A motor and reducer raise a vehicle's lifting deck through this gear. The unit is pushed up into place from below with the gear already on its shaft.

Heights are from the shaft's shoulder, in mm.
- Shaft: 14 diameter, 30 long, 5 wide key, M5 thread in its end.
- Mating gear: module 2, 132 teeth, 20°, teeth from height 19.9 to 35.8, centre distance 158.
- Up to height 10.9 the shaft stands in a fixed bore of 32.
- The opening in the structure is 68 across.
- A tray lies at height 39, above gear and retaining screw.
- Gears of 108 outside diameter turn on both sides, their centres 92 away.
- Torque: 18.3 N m at the motor's current limit, both ways, at 250 rpm.
- Greased, enclosed, 300 a year.

A centre distance of 158 mm against 132 teeth of module 2 fixes 26 teeth. The tip diameter is then 56 mm, which passes the 68 mm opening and stays 10 mm from the gears beside it.

The force on the teeth is 18.3 N m / 26 mm = 0.7 kN. Over the 15 mm that mesh, root bending is about 67 MPa. Pre-hardened 42CrMo4 carries that easily and needs no heat treatment after cutting.

The blank is turned, broached for the key and hobbed. A 28 mm hub, 13 mm long, lifts the teeth clear of the fixed bore. It is smaller than the teeth's root circle, so the hob runs out freely.

The teeth reach 35 mm but the shaft ends at 30. A 20 mm recess therefore lets a washer and M5 screw clamp the gear from a seat at 30.5 mm. The screw's head ends at 37.1 mm, under the tray.

The part in FreeCAD (millimetres):

```python
"""Pinion."""

import FreeCAD as App
import Part
from FreeCAD import Vector
from math import acos, cos, degrees, pi, radians, sin, tan


def polar(r, angle):
    return Vector(r * cos(radians(angle)), r * sin(radians(angle)), 0)


SLIP = 0.04
MODULE = 2
BACKLASH = 0.1
PINION_TEETH = 26
BOX_SHAFT_D = 14
BOX_SHOULDER = 5
BOX_SHAFT_L = 35
BOX_KEY = 5
PINION_HUB_D, PINION_HUB, PINION_W, PINION_RECESS_D, PINION_KEYWAY_DEPTH = 28, 13, 22, 20, 2.3
PINION_SEAT = BOX_SHAFT_L - BOX_SHOULDER + 0.5


def broken(corners):
    """Corners (r, z) or (r, z, chamfer) of a turned section, with the chamfers drawn in."""
    points = []
    for before, corner, after in zip([corners[-1], *corners], corners, [*corners[1:], corners[0]]):
        here = Vector(corner[0], 0, corner[1])
        if len(corner) == 3:
            for near in (before, after):
                points.append(here + (Vector(near[0], 0, near[1]) - here).normalize() * corner[2])
        else:
            points.append(here)
    return points


def section(corners):
    points = broken(corners)
    return Part.Face(Part.makePolygon(points + [points[0]]))


def gear_plan(teeth):
    """Involute teeth at 20 degrees, one of them on +x."""
    pitch = MODULE * teeth / 2
    base, tip, root = pitch * cos(radians(20)), pitch + MODULE, pitch - 1.25 * MODULE
    involute = lambda r: tan(acos(min(base / r, 1))) - acos(min(base / r, 1))
    half = lambda r: degrees((pi * MODULE / 2 - BACKLASH) / (2 * pitch) + involute(pitch) - involute(r))
    foot, edges = max(base, root), []
    for k in range(teeth):
        at = lambda r, side, turn=k: polar(r, turn * 360 / teeth + side * half(r))
        if foot > root:
            edges.append(Part.makeLine(at(root, -1), at(foot, -1)))
        edges.append(Part.Arc(at(foot, -1), at((foot + tip) / 2, -1), at(tip, -1)).toShape())
        edges.append(Part.makeLine(at(tip, -1), at(tip, 1)))
        edges.append(Part.Arc(at(tip, 1), at((foot + tip) / 2, 1), at(foot, 1)).toShape())
        if foot > root:
            edges.append(Part.makeLine(at(foot, 1), at(root, 1)))
        edges.append(Part.makeLine(at(root, 1), at(root, -1, k + 1)))
    return Part.Face(Part.Wire(edges))


def gear_blank(teeth):
    """Radius of the blank, 1 mm proud of the tips."""
    return MODULE * (teeth + 2) / 2 + 1


PINION_L = PINION_HUB + PINION_W
PINION_SECTION = [((BOX_SHAFT_D + SLIP / 2) / 2, 0, 0.4), (PINION_HUB_D / 2, 0, 0.5), (PINION_HUB_D / 2, PINION_HUB), (gear_blank(PINION_TEETH), PINION_HUB), (gear_blank(PINION_TEETH), PINION_L),
                  (PINION_RECESS_D / 2, PINION_L, 0.5), (PINION_RECESS_D / 2, PINION_SEAT), ((BOX_SHAFT_D + SLIP / 2) / 2, PINION_SEAT)]

pinion = section(PINION_SECTION).revolve(Vector(0, 0, 0), Vector(0, 0, 1), 360)
pinion = pinion.common(gear_plan(PINION_TEETH).extrude(Vector(0, 0, PINION_L)))
keyway = Part.makeBox(BOX_SHAFT_D / 2 + PINION_KEYWAY_DEPTH, BOX_KEY, PINION_L, Vector(0, -BOX_KEY / 2, 0))
pinion = pinion.cut(keyway).removeSplitter()

result = pinion
Part.show(result)
```
